Users press the keys of a benchtop instrument through this skin, with gloves on and often wet with 70% ethanol. It must keep liquid out of the panel and show by touch where the keys are.

It lies on a flat plate of 296 × 76 with 2 mm corners. From the plate's centre, u right and v up, the keys are:
- 15 × 15 at (113, −20) and (132, −20);
- 11 × 11 at (113, 2), (132, 2), (84, 8), (84, −20), and at u −55, −41, 0, 14, 41 and 55 on v −20;
- 24 × 8 at u −118, v 13, 2, −9 and −20.

Switch stems end 0.5 above the plate and move 0.25 under about 4 N. A clear window of 160 × 32, flush with the plate and centred on (−8, 6), must be sealed in; 150 × 25 of it must stay visible. We build 3,000 instruments a year.

One unbroken skin over all sixteen keys leaves no gap for liquid. Polycarbonate film 0.3 mm thick is flexible enough for 0.2 mm of play and 0.25 mm of travel, and can be formed hot, then trimmed.

Each key is a low dome, raised by 0.7 mm. The stems stand 0.5 mm above the plate, so 0.2 mm stays free under the dome and no switch is pressed at rest. The dome's flanks rise at only 30 degrees, which stretches the film little. They take 1.2 mm from each side, so an 11 mm key keeps a flat top of 8.6 mm for the finger. Corners have a 2.5 mm radius.

The display opening is 152 × 26 mm. It overlaps the window by 4 mm at the ends and 3 mm above and below, and that overlap is the bond that keeps spills out. The outline matches the plate.

CAD program (CadQuery, mm):

```python
"""Keypad foil."""

import cadquery as cq

SIDES = (-1, 1)
CONSOLE_W = 296
CONSOLE_H = 76
LCD_AT = (-8, 6)
LCD_VIEW = (152, 26)
FOIL_T = 0.3
DOME_H = 0.7
KEYS = [(113, -20, 15, 15), (132, -20, 15, 15), (113, 2, 11, 11), (132, 2, 11, 11), (84, 8, 11, 11), (84, -20, 11, 11),
        *[(u + s * 7, -20, 11, 11) for u in (-48, 7, 48) for s in SIDES], *[(-118, 13 - 11 * k, 24, 8) for k in range(4)]]


def rounded_rectangle(w, h, r):
    return cq.Sketch().rect(w, h).vertices().fillet(r)


foil = cq.Workplane("XY").placeSketch(rounded_rectangle(CONSOLE_W, CONSOLE_H, 2)).extrude(FOIL_T)
window = (
    cq.Workplane("XY")
    .placeSketch(rounded_rectangle(*LCD_VIEW, 1.5))
    .extrude(FOIL_T)
    .translate((*LCD_AT, 0))
)
foil = foil.cut(window)

# Each key is a dome of the foil's own thickness, hollow from below
for u, v, w, h in KEYS:
    dome = (
        cq.Workplane("XY")
        .placeSketch(rounded_rectangle(w, h, 2.5))
        .extrude(DOME_H, taper=60)
        .translate((u, v, 0))
    )
    foil = foil.union(dome.translate((0, 0, FOIL_T))).cut(dome)

result = foil
```
